A carriage runs below a plate feeding table, and the beam that pushes the plates lies above it. This part joins the two through a slot in the table.

- Datum: the top of the steel carriage plate.
- Upper neighbour: a steel flange, 170 mm along the travel and 190 mm across, with its underside 156 mm above the datum and a 50 mm cable hole in its middle.
- The slot is 220 mm wide; keep 25 mm clear on each side.
- Push: up to 6.8 kN along the travel, 158 mm above the datum.
- Twist about the vertical: up to 2.1 kN m, from a plate gripped on one side.
- Cables and an air hose, 8 to 10 mm thick, arrive on the carriage plate from one side; three 4 mm leads come from the other. All must reach the flange's hole, protected.
- 30 a year.

The part must resist twist and hide cables, and a closed tube does both. I take a 150 square section with an 8 wall, which leaves 35 on each side of the slot and room under the flange for a weld all round.

The push makes 6.8 x 0.158 = 1.07 kN m. With a section modulus of about 190 cm³ that is 6 MPa. The twist gives 2.1 kN m / (2 x 142² x 8) = 6.5 MPa, and up to four times that at a hole's edge. Stresses are low; the section is there for stiffness, since any give shifts the plate.

Each side wall has a 60 hole, centred 38.5 above the carriage plate, so the lines enter low and climb inside. The holes take rubber grommets with a 50 opening.

It is S235, sawn to 156 and welded at both ends. The seats are ground after welding, so the saw cut needs no fine tolerance.

CAD program (FreeCAD, mm):

```python
"""Riser. Stands up through the table's middle gap; the cables climb inside it.

Drawn lying down: x = 0 is the end on the carriage plate, x points up to the flange, and y runs across the table.
"""

import FreeCAD as App
import Part
from FreeCAD import Vector

GRIND = 0.5  # taken off each seating face
GIRDER = 350
GIRDER_BOTTOM = 175
GIRDER_TOP = GIRDER_BOTTOM + GIRDER
BLOCK_H = 48
BEDDING_T = 4
PAD_T = 20
RAIL_Z = GIRDER_TOP + PAD_T + BEDDING_T
BEAM = 150
BEAM_BOTTOM = 797
BEAM_WALL = 8
GROMMET_HOLE = 60
RISER_HOLE_Z = 660
CARRIAGE_PLATE = 25
CARRIAGE_T, CARRIAGE_Z = CARRIAGE_PLATE - GRIND, RAIL_Z + BLOCK_H
CARRIAGE_TOP = CARRIAGE_Z + CARRIAGE_T
RISER_FLANGE_PLATE = 20
RISER_FLANGE_T = RISER_FLANGE_PLATE - GRIND
RISER_H = BEAM_BOTTOM - RISER_FLANGE_T - CARRIAGE_TOP


def rounded_bar(length, w, h, r):
    bar = Part.makeBox(length, w, h, Vector(0, -w / 2, -h / 2))
    return bar.makeFillet(r, [e for e in bar.Edges if e.BoundBox.XLength > length / 2])


w = BEAM
h = BEAM
wall = BEAM_WALL
length = RISER_H

part = rounded_bar(length, w, h, 2 * wall)
part = part.cut(rounded_bar(length, w - 2 * wall, h - 2 * wall, wall))

# One cylinder makes the grommet holes in both side walls
hole_start = Vector(RISER_HOLE_Z - CARRIAGE_TOP, -w / 2 - 1, 0)
part = part.cut(Part.makeCylinder(GROMMET_HOLE / 2, w + 2, hole_start, Vector(0, 1, 0)))

result = part
Part.show(result)
```
